A rotor motor has to stand on two clamps that grip a drone's arm. What joins them is yours. Datum: the motor's axis, with x along the arm and z = 0 on top of the clamps.

The clamps are at x ±25, each 5 thick and 28 wide. Each has M2.5 bolts at y ±11 and an M2 bolt at y 0; all come from above, with heads up to 2.5 high on your part.

The motor's base is 42 across. It has four M3 threads, 6 deep, on a 32 circle at 45° to the arm, and takes M3 x 8 cap screws from below. Its turning bell, 70 across, runs 7 above the motor's seat. A wire outlet 10 wide passes over the outer M2 bolt, 2.3 above the seat.

Thrust reaches 21 N, torque 0.6 N m. Outdoors; 600 a year.

I mill this from 7075-T6 as a plate on two rails, 5.5 high. The rails are 6 wide and stand on the clamps, and the bolts pass through their full height. Between them the underside is cut away to leave a 2 mm plate, which removes about half the metal. An M3 x 8 screw then reaches 6 mm into the motor, the whole of its thread, and its 3 mm head lies within the 3.5 mm recess.

From above it is a 56 x 28 rectangle with a 42 mm disc under the motor's base, blended with 5 mm radii. The bolt heads lie outside that disc and under the bell with 4.5 mm to spare; the M2 head clears the wire outlet by 0.3.

Half the thrust, 10.5 N, acts 13.7 mm from each row of clamp bolts, so the thin plate bends at about 8 MPa. The middle has a 12 mm hole.

The model, in FreeCAD:

```python
"""Motor mount. A plate on two rails, which stand on the clamps; the motor screws' heads lie between the rails."""

import math
import FreeCAD as App
import Part
from FreeCAD import Vector

CLEAR = {2: 2.2, 2.5: 2.7, 3: 3.4}  # clearance holes by thread
CLAMP_PITCH = 50
CLAMP_W = 28
CLAMP_CORNER = 1.5
BOLT_PITCH = 22
MOUNT_L, MOUNT_D, MOUNT_H, MOUNT_T, MOUNT_RAIL, MOUNT_HOLE, MOUNT_BLEND = 56, 42, 5.5, 2, 6, 12, 5
FOOT_PCD = 32
FOOT_HOLES = [(FOOT_PCD / 2 * math.cos(math.radians(a)), FOOT_PCD / 2 * math.sin(math.radians(a))) for a in (45, 135, 225, 315)]


def disc(d, z0, z1, at=(0, 0)):
    """A round boss or hole from z0 to z1."""
    return Part.makeCylinder(d / 2, z1 - z0, Vector(at[0], at[1], z0))


def upright_edges(shape, z):
    """The upright edges with their middle at height z."""
    return [e for e in shape.Edges if abs(e.CenterOfMass.z - z) < 0.01]


def slab(w, l, z0, z1, corner=0):
    """A block of w by l from z0 to z1, with upright corners rounded."""
    block = Part.makeBox(w, l, z1 - z0, Vector(-w / 2, -l / 2, z0))
    if corner:
        block = block.makeFillet(corner, upright_edges(block, (z0 + z1) / 2))
    return block


mount = slab(MOUNT_L, CLAMP_W, 0, MOUNT_H, CLAMP_CORNER)
mount = mount.fuse(disc(MOUNT_D, 0, MOUNT_H)).removeSplitter()
blends = [
    e for e in upright_edges(mount, MOUNT_H / 2)
    if abs(e.CenterOfMass.x) < MOUNT_D / 2 and abs(abs(e.CenterOfMass.y) - CLAMP_W / 2) < 0.01
]
mount = mount.makeFillet(MOUNT_BLEND, blends)
mount = mount.cut(slab(MOUNT_L - 2 * MOUNT_RAIL, 2 * MOUNT_D, 0, MOUNT_H - MOUNT_T))

holes = [disc(MOUNT_HOLE, 0, MOUNT_H)]
holes += [disc(CLEAR[3], 0, MOUNT_H, p) for p in FOOT_HOLES]
for x in (-CLAMP_PITCH / 2, CLAMP_PITCH / 2):
    for y in (-BOLT_PITCH / 2, BOLT_PITCH / 2):
        holes.append(disc(CLEAR[2.5], 0, MOUNT_H, (x, y)))
    holes.append(disc(CLEAR[2], 0, MOUNT_H, (x, 0)))

result = mount.cut(holes).removeSplitter()
Part.show(result)
```
